To fold a rollator, the user pulls a wire ring on the seat. Please design the piece that ties this ring to the seat cloth.

Datum: the ring's straight bar. The bar is 2.5 mm wire and straight for 22 mm, with a small butt gap in its middle that should stay covered. The ring has to swing freely on it. The seat is 1 mm coated polyester; it hangs flat behind the bar, with plenty of free area.

The pull is normally light, but people will pick the whole walker up by the ring: 62 N. The user should find it at a glance. It gets rain and sun. One per walker, 20,000 a year.

A strip of the seat's own kind of cloth, 1 mm thick and 20 mm wide, is enough for 62 N, and it sews to the seat without a fitting. The width fills the bar's 22 mm straight and covers the butt gap.

The strip goes round the bar and back on itself. The eye is 2.6 mm inside for 2.5 mm wire, so the ring swings but doesn't rattle.

The legs differ: 42 mm lies against the seat, 26 mm on top. Stitches near the bar catch both legs and the seat. Beyond the short one, only a single ply is sewn down, so the thickness falls in two steps.

It is die cut as a plain rectangle, and red so that it stands out on the dark seat.

The model, in CadQuery:

```python
"""Pull strap. The seat's face is Z = 0; the axis of the ring's bar runs along X at Y = 0, Z = 2.3, and the legs run from it toward +Y."""

from math import asin, atan2, copysign, cos, degrees, dist, radians, sin
import cadquery as cq

CLOTH = 1


def turned(point, angle, about=(0, 0)):
    x, y, a = point[0] - about[0], point[1] - about[1], radians(angle)
    return about[0] + x * cos(a) - y * sin(a), about[1] + x * sin(a) + y * cos(a)


def course(rolls):
    """A band runs from roll to roll (x, y, radius; + turns left): its heading onto each roll, and its turn there."""
    ways = [
        degrees(atan2(b[1] - a[1], b[0] - a[0]) - asin((b[2] - a[2]) / dist(a[:2], b[:2])))
        for a, b in zip(rolls, rolls[1:])
    ]
    ways = [ways[0], *ways, ways[-1]]
    return [(a, (b - a) % copysign(360, roll[2] or 1)) for roll, a, b in zip(rolls, ways, ways[1:])]


def on_roll(roll, way, left=0):
    return turned((roll[0], roll[1] - roll[2] + left), way, roll[:2])


def band(rolls, thick):
    """The section of such a band, which starts and ends on rolls of no radius."""
    right, left = [
        [[on_roll(roll, way + turn * f, off) for f in (0, 0.5, 1)] for roll, (way, turn) in zip(rolls, course(rolls))]
        for off in (-thick / 2, thick / 2)
    ]
    arcs = right + [arc[::-1] for arc in reversed(left)]
    outline = cq.Workplane("YZ").moveTo(*arcs[0][0])
    for roll, (start, middle, end) in list(zip(rolls + rolls[::-1], arcs))[1:]:
        outline = outline.lineTo(*start)
        if roll[2]:
            outline = outline.threePointArc(middle, end)
    return outline.close()


PULL_W = 20
PULL_WIRE = 2.5
PULL_EYE = PULL_WIRE / 2 + CLOTH + 0.05
PULL_ROLLS = [(42, CLOTH / 2, 0), (0, PULL_EYE, CLOTH / 2 - PULL_EYE), (3.6, CLOTH * 3.02, CLOTH * 1.5), (26, CLOTH * 1.52, 0)]

result = band(PULL_ROLLS, CLOTH).extrude(PULL_W / 2, both=True)
```
